A milling machine's cast base holds cutting emulsion, and a raised well in it has an opening on top, 98 x 223 mm, that needs a removable cover against chips and dropped tools. Measured from the middle of the opening, the flat rim reaches 71 mm to one long side, 82 mm to the other and 142 mm to each end, and its corners have a radius of 29 mm; it has six M5 threads, 8 mm deep, at 61 mm to either side and at 0 and 128 mm lengthwise. Someone may lean on the cover with 100 N, emulsion splashes it, it needn't hold pressure, and 25 are needed a year.

This is a flat cover with a light load, so I cut it by laser from 2 mm DC01 sheet and paint it. No bend is needed. Taken as a strip 98 mm wide across the 98 mm opening, 100 N in the middle gives 100 x 98 / 4 = 2,450 N mm on a section of 65 mm³, or about 38 MPa.

The outline is 140 x 276 mm with 6 mm corners. That laps the rim by 21 mm along the sides and about 26 mm at the ends, and stays on the flat except at the two corners on the 71 mm side. Those reach 5 to 6 mm past it, over the rim's rounded edge, which does no harm: the screws beside them still sit on the flat, and the opening is covered. Six 5.5 mm holes match the M5 threads and leave at least 6 mm of sheet to the edge. There is no gasket groove, because the cover only keeps things out.

The part in build123d (millimetres):

```python
"""Sump lid. Drawn where it lies in the machine: the middle of the opening is at x = -292, y = 318, with y lengthwise
and the rim's 71 mm side toward +x. The underside is at z = 0."""

import math
from build123d import *

CLEAR = {3: 3.4, 4: 4.5, 5: 5.5, 6: 6.6, 8: 9, 10: 11, 12: 13.5, 16: 17.5}


def grid(us, vs):
    return [(u, v) for u in us for v in vs]


SUMP_LID = (-362, -222, 180, 456)
SUMP_SCREWS = grid((-353, -231), (190, 318, 446))
CUT = Mode.SUBTRACT


def point(axis, along, across):
    u, v = across[:2]
    return Vector({"x": (along, u, v), "y": (u, along, v), "z": (u, v, along)}[axis])


def way(axis, sign=1):
    return point(axis, math.copysign(1, sign), (0, 0))


def rect(u0, u1, v0, v1, r=0):
    return [(u0, v0, r), (u1, v0, r), (u1, v1, r), (u0, v1, r)]


def sketch(axis, along, corners):
    """A face through corners (u, v) or (u, v, radius)."""
    spots = [point(axis, along, c) for c in corners]
    edges, ends = [], []
    for k, c in enumerate(corners):
        here, r = spots[k], c[2] if len(c) > 2 else 0
        back, on = (spots[k - 1] - here).normalized(), (spots[(k + 1) % len(spots)] - here).normalized()
        half = math.radians(back.get_angle(on)) / 2
        ends.append((here + back * (r / math.tan(half)), here + on * (r / math.tan(half))) if r else (here, here))
        if r:
            edges.append(Edge.make_three_point_arc(ends[-1][0], here + (back + on).normalized() * (r / math.sin(half) - r), ends[-1][1]))
    edges += [Edge.make_line(a[1], b[0]) for a, b in zip(ends, ends[1:] + ends[:1]) if (a[1] - b[0]).length > 1e-5]
    return Face(Wire.combine(edges, 1e-4)[0])


def raised(face, axis, start, end, draft, edge, mode):
    """Extrudes a face from start to end, with draft, and rounds the far edge."""
    if face.normal_at().dot(way(axis, end - start)) < 0:
        face = -face
    with BuildPart(mode=Mode.PRIVATE) as body:
        extrude(face, abs(end - start), dir=way(axis, end - start), taper=draft)
        if edge:
            fillet(body.faces().sort_by(Axis((0, 0, 0), way(axis, end - start)))[-1].edges(), edge)
    add(body.part, mode=mode)


def prism(axis, start, end, corners, mode=Mode.ADD, draft=0, edge=0):
    raised(sketch(axis, start, corners), axis, start, end, draft, edge, mode)


def rods(axis, start, end, centres, d, mode=Mode.ADD):
    add([Solid.make_cylinder(d / 2, abs(end - start), Plane(point(axis, start, c), z_dir=way(axis, end - start))) for c in centres], mode=mode)


def holes(axis, start, end, centres, d):
    rods(axis, start, end, centres, d, CUT)


with BuildPart() as lid:
    prism("z", 0, 2, rect(*SUMP_LID, 6))
    holes("z", 0, 2, SUMP_SCREWS, CLEAR[5])

result = lid.part
```
